Housing between a robot arm's elbow and its rolling forearm. Datum: roll axis x; elbow axis parallel to y at x 0, z −155; mm.
- Elbow reducer case: seat y −36, facing −y; Ø113; 16 M5 on Ø123. Elbow motor: seat y 2; Ø70; M6 on Ø90.
- Roll bearing: Ø100, x 181–194; its clamp ring's flange is at x 196.2, eight M5 on Ø116.
- Roll reducer ring: Ø60, seat x 67, facing back; 12 M3 on Ø54. Motor plate and cover: x 63.
- Shaft seal: Ø40, x 90.5–97.5.
- Wrist cable coil: Ø88, x 103–170.
- Hose gland: (112, −78, −29), along y; Ø44 bush.
- User socket: (102, −83, 35), M3 on a 30 square.
- Elbow buffers: stop faces 69° and −57° from upright, radii 101 and 87, y −25.
- Lower arm's zero hole: Ø6, along y, 87 from the elbow axis; 60° forward of upright with the elbow at zero.
- Cable bushes in the rear bulkhead: Ø24 at y 26, z −45; Ø16 at y 25, z 43.
Peak 612 N m at the elbow, 43 N m in roll. Hirers bolt equipment on top. Splash. 400 a year.

Two joints at right angles and a room for cables have to share one stiff shell. It is sand-cast in A356 on its side round a single core, then milled from five sides. The barrel's walls are mostly 8 to 10 mm.

The roll bearing and the roll reducer's ring must share one axis, yet their seats open at opposite ends. So a 32 mm datum bore is cut in the same holding as the bearing seat, and the reducer's seat is then set true to it within 0.005 mm.

A bulkhead at the rear carries that reducer and the shaft seal, and keeps grease from the coil room. An opening in the far side, under a hatch, reaches the cables.

The hose enters parallel to the elbow axis, so that elbow motion partly twists it. A horseshoe rib stands 9 mm proud round its gland and guards it.

A front rib and a lug have radial faces for the buffers. Two pads on top have M6 threads for the hirer's equipment.

The model, in CadQuery:

```python
"""Elbow casing. In names and comments U is the elbow joint and R the roll joint."""

import math
import cadquery as cq

X, Y, Z = cq.Vector(1, 0, 0), cq.Vector(0, 1, 0), cq.Vector(0, 0, 1)
PITCH = {3: 0.5, 4: 0.7, 5: 0.8, 6: 1, 9.728: 0.907}
PIPE = 9.728  # ISO 7 Rp 1/8


def polar(r, degrees, z=0):
    return cq.Vector(r * math.cos(math.radians(degrees)), r * math.sin(math.radians(degrees)), z)


def frame(origin, z_dir, x_dir=None):
    """A place; without x_dir, z_dir must lie along one of the main axes."""
    if x_dir is None:
        x_dir = cq.Vector(z_dir.y, z_dir.z, z_dir.x)
    return cq.Location(cq.Plane(cq.Vector(origin), x_dir, z_dir))


def shifted(place, z):
    return place * cq.Location(cq.Vector(0, 0, z))


def point(place, *xyz):
    return cq.Vector(*(place * cq.Location(cq.Vector(*xyz))).toTuple()[0])


def circle(pcd, angles, z=0, place=cq.Location()):
    """Points of a bolt circle; angles is a list, or a count for even spacing."""
    return [point(place, polar(pcd / 2, a, z)) for a in ([360 * k / angles for k in range(angles)] if isinstance(angles, int) else angles)]


def outline(place, corners, inset=0):
    """A polygon; a corner with a third number is rounded by that radius. The sides of a convex one can be inset."""
    spots = [cq.Vector(*c[:2]) for c in corners]
    turns = []
    for before, at, after, corner in zip(spots[-1:] + spots, spots, spots[1:] + spots[:1], corners):
        back, on = (before - at).normalized(), (after - at).normalized()
        half, inward = math.acos(back.dot(on)) / 2, (back + on).normalized()
        at = at + inward * (inset / math.sin(half))
        r = corner[2] - inset if len(corner) > 2 else 0
        reach = r / math.tan(half)
        turns.append((r, at + back * reach, at + inward * (r / math.sin(half) - r), at + on * reach))
    path = cq.Workplane(cq.Plane(place)).moveTo(turns[-1][3].x, turns[-1][3].y)
    for r, start, middle, end in turns:
        path = path.lineTo(start.x, start.y)
        if r:
            path = path.threePointArc(middle, end)
    return path.close()


def oblong(size, r, at=(0, 0)):
    """Corners of a rounded rectangle."""
    return [(at[0] + u * size[0] / 2, at[1] + v * size[1] / 2, r) for u, v in ((1, 1), (-1, 1), (-1, -1), (1, -1))]


def turned(at, out, line):
    """Turned cutters with their mouths at these points; line gives radius and height."""
    tool = cq.Workplane("XZ").polyline(line).close().revolve(360, (0, 0, 0), (0, 1, 0)).val()
    turn = cq.Location(cq.Vector(0, 0, 0), Z, 17)
    return cq.Workplane(obj=cq.Compound.makeCompound([tool.moved(frame(p, out) * turn) for p in at]))


def holes(at, out, d, depth, kind="drill", through=False, sink=None, above=0):
    """What holes take away. kind: drill, tap, ream; sink: (d, depth)"""
    r = round(d - (PITCH[d] if kind == "tap" else 0.2 * (kind == "ream")), 1) / 2
    deep = depth + (2 * PITCH[d] if kind == "tap" else 1.5 * (kind == "ream"))  # how deep the drill's full diameter goes
    top = above + 0.5
    line = [(0, top)] + ([(sink[0] / 2, top), (sink[0] / 2, -sink[1]), (d / 2, -sink[1])] if sink else [(d / 2, top)])
    if through:
        line += [(d / 2, -depth - 0.6), (0, -depth - 0.6)]
    else:
        line += [(d / 2, -depth), (r, -depth)] * (kind != "drill") + [(r, -deep), (0, -deep - 0.364 * r)]
    return turned(at, out, line)


def bore(at, out, steps, fits=(), above=6):
    """What a bore takes away. steps: (d, depth); depth 0 is a spot face. Diameters in fits get a chamfer."""
    line, top = [(0, above)], above
    for d, depth in steps:
        if d in fits:
            mouth = min(top, 0)
            if top > 0:
                line.append((d / 2 + 0.5, top))
            line += [(d / 2 + 0.5, mouth), (d / 2, mouth - 0.5)]
        else:
            line.append((d / 2, top))
        line.append((d / 2, -depth))
        top = -depth
    return turned([at], out, line + [(0, top)])


def flat(at, out, along, size, r=10.5, above=6):
    """What facing takes away."""
    return outline(frame(at, out, along), oblong(size, r)).extrude(above)


DIAGONALS = (45, 135, 225, 315)
ELBOW_RISE = 155
ZERO_PIN = 6  # with the elbow at zero, a gauge pin passes through a reamed hole in the lower arm into one in this casing
U_RV = dict(body=113, pcd=123, screw=5, gap=38)
RV_REAR = 18
CASE_ANGLES = [11.25 + 22.5 * k for k in range(16)]
U_SEAT = -36
U_AXIS = frame((0, U_SEAT, -ELBOW_RISE), -Y, -X)  # in the elbow casing
MID = dict(pilot=70, pcd=90, screw=6)
SMALL = dict(pcd=70)
GEAR_HUB = (25, 40)  # input gear's hub and its lip seal's bore, DIN 3760
SW_OD = 60
SW_PCD = 54
R_SEAT = 67
R_SET = frame((R_SEAT, 0, 0), -X, Z)  # in the elbow casing
USER_SCREWS = [(x, y) for x in (-15, 15) for y in (-15, 15)]
LUG_DRAFT = 2
STOCK = 3
CONDUIT = 35
U_FACES = (69, -57)
U_ZERO_ANGLE, U_ZERO_R = 60, 87


def radial(centre_z, degrees):
    """About a joint that lies along y: z points outward at so many degrees forward of upright, x the way they count."""
    return cq.Location(cq.Vector(0, 0, centre_z), Y, degrees)


CASING_REAR, CASING_FRONT, HATCH_Y, USER_OUT = 63, 196, 70, cq.Vector(102, -83, 35)
BARREL = [(60, 63, -72, 34, 72, 38, -46, 66), (154, 63, -72, 34, 72, 38, -46, 66), (158, 66.5, -72, 40, 81, 44, -47, 66), (164, 66.5, -72, 40, 81, 44, -47, 66),
          (199, 66.5, -66.5, 30, 66, 31, -34, 66)]
BARREL_ROOM = [(78, 55, -63, 32, 63, 34, -42, 58), (156, 55, -63, 32, 63, 34, -42, 58), (164, 58, -63, 37, 71, 39, -42, 58), (172, 58, -62, 35, 68, 36, -40, 58)]
BARREL_CREASE, BARREL_DRAFT = 10, math.tan(math.radians(2))
PADS, PAD_HALF = {"rear pad": (77, 103, 74, [90]), "front pad": (144, 188, 71, [154, 178])}, 20  # from and to along x, top, and the rows of threads
NECK = [(-168, 0, 62, -28, 3, 3, 0), (-138, -30, 80, -32, 12, 3.4, 0), (-112, 0, 122, -33, 26, 3.6, 0), (-92, 46, 157, -34, 33, 3.6, 0),
        (-72, 65, 176, -39, 39, 3.4, 0), (-40, 70, 190, -46, 46, 3, 0)]  # z, x from and to, y from and to, fullness, parting
NECK_ROOM = [(-102, 60, 112, -22, 19, 3.4, 0), (-92, 67, 130, -25, 24, 3.4, 0), (-72, 80, 156, -30, 30, 3.4, 0), (-40, 86, 166, -34, 34, 3, 0)]
INLET, INLET_R = frame((112, -78, -29), -Y, X), 31.5  # the hose comes in along the U axis, so that it twists as much as it bends
HOOD_R, HOOD_HIGH, HOOD_END, HOOD_RIB = 39, 9, -55, (34, 9)  # a horseshoe guards its gland, from this angle round to a rib at the top
CONDUIT_BUSH = (CONDUIT, 44, 18)
GLAND_ROOM = 16
GLAND_SPIGOT = 3
GLAND_PCD = 52
HATCH_AT = (124, -6)
HATCH_SIZE = (108, 76)
HATCH_SCREWS = [(x, y) for x in (-47, 47) for y in (-31, 31)]
HATCH = frame((HATCH_AT[0], HATCH_Y, HATCH_AT[1]), Y, -X)
REAR_SCREWS = [(-52, 27), (52, 27), (-53, -33), (53, -33), (0, 56), (0, -64)]
SHAFT_SEAL, SHAFT_SEAL_X, SEAL_BOSS_X = (28, 40, 7), 97.5, 101  # keeps the R reducer's grease out of the cable room; DIN 3760
FEED_HOLE = (26, -45)
WRIST_HOLE = (25, 43)
WRIST_BUSH, FEED_BUSH = (6.5, 16, 15), (10, 24, 15)  # bore, hole and length: each hole passes the plugs, and a split bush then closes it
CLIP_POST, CLIP_POST_AT = (6, 10, 60, 10), cq.Vector(0, 1, -ELBOW_RISE - 62)  # carries the clip for the elbow motor's leads, beside that motor: thread, across flats, length, stud
BULKHEAD_X = BARREL_ROOM[0][0]
COIL_POSTS = (72, (115, 200, 285))
R_OUTLET = (71, -72, 7)
RING_PCD, RING_ANGLES = 116, [22.5 + 45 * k for k in range(8)]
U_PORT = point(U_AXIS, 0, 48, -U_RV["gap"])  # the reducer's grease port, beside the motor
CASING_OPS = {
    "U case seat": bore(point(U_AXIS, 0, 0, 0), -Y, [(150, 0), (U_RV["body"], RV_REAR + 2)], (U_RV["body"],)),
    "U case threads": holes(circle(U_RV["pcd"], CASE_ANGLES, 0, U_AXIS), -Y, U_RV["screw"], 8 + U_RV["screw"], "tap"),
    "U motor seat": bore(point(U_AXIS, 0, 0, -U_RV["gap"]), Y,
                         [(110, 0), (MID["pilot"], 4), (GEAR_HUB[1], 12), (GEAR_HUB[0] + 4, U_RV["gap"] - RV_REAR)], (MID["pilot"], GEAR_HUB[1]), 32),
    "U motor threads": holes(circle(MID["pcd"], DIAGONALS, -U_RV["gap"], U_AXIS), Y, MID["screw"], 2 * MID["screw"] + 1.5, "tap"),
    "U grease port": holes([U_PORT], Y, PIPE, 10, "tap"),
    "U grease way": holes([U_PORT], Y, 6, U_RV["gap"] - RV_REAR - 1),
    "zero hole": holes([point(radial(-ELBOW_RISE, U_ZERO_ANGLE), 0, -34, U_ZERO_R)], -Y, ZERO_PIN, 8, "ream", sink=(10, 2.5)),
    "rear face": flat((CASING_REAR, 0, 2), -X, Y, (180, 152)),
    "spline seat": bore((CASING_REAR, 0, 0), -X, [(SW_OD, R_SEAT - CASING_REAR), (46, 27), (SHAFT_SEAL[1], SHAFT_SEAL_X - CASING_REAR)], (SW_OD, SHAFT_SEAL[1])),
    "datum bore": bore((SEAL_BOSS_X, 0, 0), X, [(32, 6)], (32,), 1),  # bored with the bearing seat; the spline seat is then set true to it within 0.005
    "spline threads": holes(circle(SW_PCD, 12, 0, R_SET), -X, 3, 7, "tap"),
    "plate threads": holes(circle(SMALL["pcd"], 4, R_SEAT - CASING_REAR, R_SET), -X, 4, 11, "tap"),
    "cover threads": holes([(CASING_REAR, y, z) for y, z in REAR_SCREWS], -X, 4, 10, "tap"),
    "feed hole": holes([(CASING_REAR, *FEED_HOLE)], -X, FEED_BUSH[1], 17, through=True),
    "bush hole": holes([(CASING_REAR, *WRIST_HOLE)], -X, WRIST_BUSH[1], 17, through=True),
    "drum threads": holes([(CASING_REAR, p.x, p.y) for p in circle(*COIL_POSTS)], -X, 3, BULKHEAD_X - CASING_REAR, "tap", True, (4, 6)),
    "bearing seat": bore((CASING_FRONT, 0, 0), X, [(160, 0), (100, 15), (90, 26)], (100,)),
    "ring threads": holes(circle(RING_PCD, RING_ANGLES, 0, frame((CASING_FRONT, 0, 0), X, Y)), X, 5, 13, "tap"),
    **{name: flat(((x0 + x1) / 2, 0, top), Z, X, (50, 56), above=STOCK + 0.2) for name, (x0, x1, top, rows) in PADS.items()},
    "pad threads": holes([(x, y, top) for x0, x1, top, rows in PADS.values() for x in rows for y in (-12, 12)], Z, 6, 8, "tap"),  # for the user's equipment
    "socket seat": bore(USER_OUT, -Y, [(54, 0), (32, 13)]),
    "socket threads": holes([USER_OUT + cq.Vector(x, 0, z) for x, z in USER_SCREWS], -Y, 3, 8.5, "tap"),
    "conduit seat": bore(point(INLET, 0, 0, 0), -Y, [(64, 0), (CONDUIT_BUSH[1], GLAND_SPIGOT + GLAND_ROOM), (CONDUIT - 2, 25)], (), HOOD_HIGH + 1),
    "gland threads": holes(circle(GLAND_PCD, DIAGONALS, 0, INLET), -Y, 4, 12.5, "tap"),
    "clip post thread": holes([CLIP_POST_AT], Y, CLIP_POST[0], CLIP_POST[3] + 3, "tap", sink=(13, 2)),
    "hatch face": flat(point(HATCH, 0, 0, 0), Y, X, (134, 102)),
    "hatch threads": holes([point(HATCH, x, y, 0) for x, y in HATCH_SCREWS], Y, 4, 8.5, "tap"),
    "grease inlet": holes([(187.5, -69, 0)], -Y, 6, 19, "tap", True, (12, 1), 6),
    "grease vent": holes([(187.5, 66, 0)], Y, 5, 16, "tap", True, (10, 1.6), 2),
    "gear grease outlet": holes([R_OUTLET], -Y, 6, 9, "tap", sink=(10, 1), above=3),
    "gear grease way": holes([R_OUTLET], -Y, 4.5, 51.5, through=True, above=3),
}


def drafted(place, corners, draft, *heights):
    """A convex polygon's solid through these heights; draft narrows it away from height 0, on either side."""
    sections = [outline(shifted(place, z), corners, abs(z) * math.tan(math.radians(draft))).val() for z in heights]
    return cq.Workplane(obj=cq.Solid.makeLoft(sections, True))


def cone(place, r_low, r_top, height):
    """A cone that hangs down from its place."""
    return cq.Workplane(obj=cq.Solid.makeCone(r_low, r_top, height, cq.Vector(0, 0, -height), Z).moved(place))


def quarters(z, x0, x1, y0, y1, n, mid):
    """The four curves round a section at z. Fullness 2 is an ellipse, 6 nearly square; both halves lean in from mid by 1.5 degrees of draft."""
    curves = []
    for side, high in ((1, y1 - mid), (-1, y1 - mid), (-1, y0 - mid), (1, y0 - mid)):
        half, bulge = (x1 - x0) / 2, 2 ** (-1 / n)
        b = min(1, (8 * bulge - 1) / 6)
        a, lean = (16 * bulge - 5 - 6 * b) / 4, 0.026 * abs(high) * min(1, n - 2)
        poles = [cq.Vector((x0 + x1) / 2 + side * u * (half - lean * v), mid + high * v, z) for u, v in ((1, 0), (1, a), (b, b), (a, 1), (0, 1))]
        curves.append(cq.Edge.makeBezier(poles if side * high > 0 else poles[::-1]))
    return curves


def even(rows, count):
    """Rows at even steps, on curves that pass through the given ones and never overshoot them."""
    rates = [[(v - u) / (b[0] - a[0]) for u, v in zip(a, b)] for a, b in zip(rows, rows[1:])]
    slopes = [rates[0], *([2 * p * q / (p + q) if p * q > 0 else 0 for p, q in zip(a, b)] for a, b in zip(rates, rates[1:])), rates[-1]]
    out = []
    for i in range(count):
        x = rows[0][0] + (rows[-1][0] - rows[0][0]) * i / (count - 1)
        k = sum(r[0] < x for r in rows[1:-1])
        h = rows[k + 1][0] - rows[k][0]
        t = (x - rows[k][0]) / h
        out.append([(1 + 2 * t) * (1 - t) ** 2 * a + t * (1 - t) ** 2 * h * p + t * t * (3 - 2 * t) * b + t * t * (t - 1) * h * q
                    for a, b, p, q in zip(rows[k], rows[k + 1], slopes[k], slopes[k + 1])])
    return out


def body(rows):
    """A smooth solid through rows (z, x0, x1, y0, y1, fullness, mid)."""
    return cq.Workplane(obj=cq.Solid.makeLoft([cq.Wire.assembleEdges(quarters(*row)) for row in even(rows, 2 * len(rows) - 1)]))


def barrel(rows):
    """Flats between rounded creases, straight from row to row; top and bottom are drafted from the parting at y = 0."""
    sections = []
    for x, top, bottom, half, near, upper, lower, far in rows:
        sides = [[(top - BARREL_DRAFT * half, side * half, BARREL_CREASE), (upper, y, BARREL_CREASE), (lower, y, BARREL_CREASE), (bottom + BARREL_DRAFT * half, side * half, BARREL_CREASE)][::side]
                 for side, y in ((1, near), (-1, -far))]
        sections.append(outline(frame((x, 0, 0), X, Z), [*sides[0], (bottom, 0), *sides[1], (top, 0)]).val())
    return cq.Workplane(obj=cq.Solid.makeLoft(sections, True))


def hose_hood(z, half):
    """The horseshoe's section at a height over the inlet, with half its width."""
    r, end, middle = HOOD_R - HOOD_RIB[1] / 2, HOOD_RIB[1] / 2 - HOOD_RIB[0], (HOOD_END + 90) / 2
    start = polar(r + half, HOOD_END)
    return (
        cq.Workplane(cq.Plane(shifted(INLET, z)))
        .moveTo(start.x, start.y)
        .threePointArc(polar(r + half, middle), (0, r + half))
        .lineTo(end, r + half)
        .threePointArc((end - half, r), (end, r - half))
        .lineTo(0, r - half)
        .threePointArc(polar(r - half, middle), polar(r - half, HOOD_END))
        .threePointArc(polar(r, HOOD_END) + polar(half, HOOD_END - 90), start)
        .close()
        .val()
    )


def elbow_casing_skin():
    upright = frame((0, 0, 0), -Y, X)
    front, rear = [radial(-ELBOW_RISE, a) * upright for a in U_FACES]
    skin = barrel(BARREL).union(body(NECK))
    skin = skin.union(drafted(front, [(3, 86), (3, 148, 4), (-20, 196), (-34, 190), (-24, 86)], LUG_DRAFT, -32, 0, 32))  # front rib
    skin = skin.cut(drafted(shifted(front, 9), oblong((40, 110), 3, (20.5, 121)), -LUG_DRAFT, 0, 30))  # its stop face
    skin = skin.union(
        outline(frame((0, 0, -ELBOW_RISE), X, -Z),
                [(0, U_SEAT + 17), (52, U_SEAT + 17, 3), (53.5, U_SEAT - STOCK), (69, U_SEAT - STOCK), (70, 0), (54, 1), (52, 5), (0, 5)])
        .revolve(360, (0, 0, 0), (0, 1, 0))
    )
    skin = skin.union(drafted(rear, [(-0.9, 60), (-0.9, 104, 3), (18, 104, 5), (30, 56)], LUG_DRAFT, 0, 35))  # stop lug
    for x0, x1, top, rows in PADS.values():
        skin = skin.union(drafted(upright, oblong((x1 - x0, 22), 2.5, ((x0 + x1) / 2, top + STOCK - 11)), 1.5, -PAD_HALF, 0, PAD_HALF))
    skin = skin.union(drafted(shifted(HATCH, -45), oblong([s + 4 for s in HATCH_SIZE], 9), 2, 0, 45 + STOCK))
    skin = skin.union(cone(frame(USER_OUT - Y * STOCK, -Y), 26.8, 25.5, 56))
    skin = skin.union(drafted(frame(USER_OUT + Y, -Y, X), oblong((40, 18), 2, (1, -20)), -1.5, 0, -16))  # web between this boss and the horseshoe
    skin = skin.union(cone(shifted(INLET, STOCK), INLET_R + 1, INLET_R, 36))
    half = HOOD_RIB[1] / 2
    hood = cq.Solid.makeLoft([hose_hood(HOOD_HIGH, half), hose_hood(HOOD_HIGH - 44, half + 44 * math.tan(math.radians(1.5)))], True)
    return skin.union(cq.Workplane(obj=hood))


def elbow_casing_room():
    room = barrel(BARREL_ROOM).union(body(NECK_ROOM))
    room = room.cut(
        outline(cq.Location(), [(CASING_REAR, 0), (CASING_REAR, 30), (SEAL_BOSS_X, 27, 4), (SEAL_BOSS_X, 0)])
        .revolve(360, (0, 0, 0), (1, 0, 0))
    )
    room = room.union(cone(frame(USER_OUT + Y * 11.5, -Y), 20, 18, 50))  # the socket's boss is hollow
    room = room.cut(cone(INLET, INLET_R + 3, INLET_R - 3, 23))  # the gland's boss
    room = room.union(
        cq.Workplane("XY")
        .polyline([(8, 0), (8, 20), (86, 20), (88, 17.5), (95, 17.5), (95, 13), (130, 13), (130, 42), (250, 42), (250, 0)])
        .close()
        .revolve(360, (0, 0, 0), (1, 0, 0))
    )
    return room.union(outline(shifted(HATCH, -36), oblong((82, 52), 12)).extrude(40))


casing = elbow_casing_skin().cut(elbow_casing_room())
for tool in CASING_OPS.values():
    casing = casing.cut(tool)

result = casing
```
